- Stores the energy that helps a wearer to lift a prosthetic forearm.
- Wanted: about 0.6 N m when wound by 235°, and 1.3 N m at 485°, the most it ever sees. It works in between and below with every bend of the elbow.
- It lives in a drum of 27 mm bore, with 22.3 mm between floor and lid.
- Inner end: a 10.6 mm arbor with a slot 1.2 mm wide, its middle 1.2 mm off the axis.
- Outer end: a rounded lip in the drum's wall, 14.05 mm from the axis, with a recess behind it that ends 15.5 mm out.
- Neither end may slip off when the spring is slack.
- Damp air and some sweat; little grease.
- 1,500 a year.

The two torques ask for 2.7 N mm a degree. I use the drum's whole depth: strip 22 mm wide leaves 0.15 mm at each edge. At 0.6 mm thick and about 530 mm long, its rate is 206,000 × 0.396 / 530 = 154 N mm per radian, which is 2.7 a degree.

At 485° the stress is 6 × 1,300 / (22 × 0.36) = 985 MPa, which hardened spring steel can take. Zinc flake guards it from the damp.

The strip lies in eighteen half turns, each 0.4 mm larger in radius than the last. So at the middle setting the coils stand 0.2 mm apart and don't rub. It is wound soft and looser than it sits, then hardened.

The inner end turns into the arbor's slot with a straight tail. The outer end goes right round the lip and runs back 15° behind it, so it stays hooked when the spring is slack.

The part in FreeCAD (millimetres):

```python
"""Spiral spring. Drawn as it sits at the middle setting, 360 degrees tighter than it is made."""

import math
import FreeCAD as App
import Part
from FreeCAD import Vector

SPIRAL_T = 0.6
SPIRAL_W = 22
SPIRAL_R = 5.95
SPIRAL_STEP = 0.4
SPIRAL_HALVES = 18
SPIRAL_HOOKS = (1.2, 1.1)
SPIRAL_TAIL = 2.2
SPIRAL_RETURN = 15


def side(x, z):
    """A point in the side view's plane at the spring's +y face: x to the front, z up."""
    return Vector(x, SPIRAL_W / 2, z)


def polar(r, angle, about=(0, 0)):
    return (about[0] + r * math.cos(math.radians(angle)), about[1] + r * math.sin(math.radians(angle)))


def ribbon(left, right):
    """The face between two chains of edges that run side by side."""
    start = Part.makeLine(right[0].valueAt(right[0].FirstParameter), left[0].valueAt(left[0].FirstParameter))
    end = Part.makeLine(left[-1].valueAt(left[-1].LastParameter), right[-1].valueAt(right[-1].LastParameter))
    return Part.Face(Part.Wire([*left, end, *reversed(right), start]))


SPIRAL_OUTER_R = SPIRAL_R + (SPIRAL_HALVES - 1) * SPIRAL_STEP
SPIRAL_START = (SPIRAL_R - SPIRAL_STEP / 2, 0)
SPIRAL_END = (SPIRAL_OUTER_R + SPIRAL_STEP / 2, 0)
SPIRAL_LIP_R = SPIRAL_END[0] + SPIRAL_HOOKS[1]


def spiral_edges(offset):
    """Half turns that grow outward clockwise, with a hook at each end."""
    (first, last), inner = SPIRAL_HOOKS, SPIRAL_START[0] - SPIRAL_HOOKS[0]
    arc = lambda centre, r, a, b: Part.Arc(*(side(*polar(r, t, (centre, 0))) for t in (a, (a + b) / 2, b))).toShape()
    return [Part.makeLine(side(inner - SPIRAL_TAIL, first + offset), side(inner, first + offset)), arc(inner, first + offset, 90, 0),
            *(arc(SPIRAL_STEP / 2 * (1 if k % 2 else -1), SPIRAL_R + k * SPIRAL_STEP + offset, -180 * k, -180 * k - 180) for k in range(SPIRAL_HALVES)),
            arc(SPIRAL_LIP_R, last - offset, 180, 360), arc(0, SPIRAL_LIP_R + last - offset, 0, SPIRAL_RETURN)]


spring = ribbon(spiral_edges(-SPIRAL_T / 2), spiral_edges(SPIRAL_T / 2)).extrude(Vector(0, -SPIRAL_W, 0))

result = spring
Part.show(result)
```
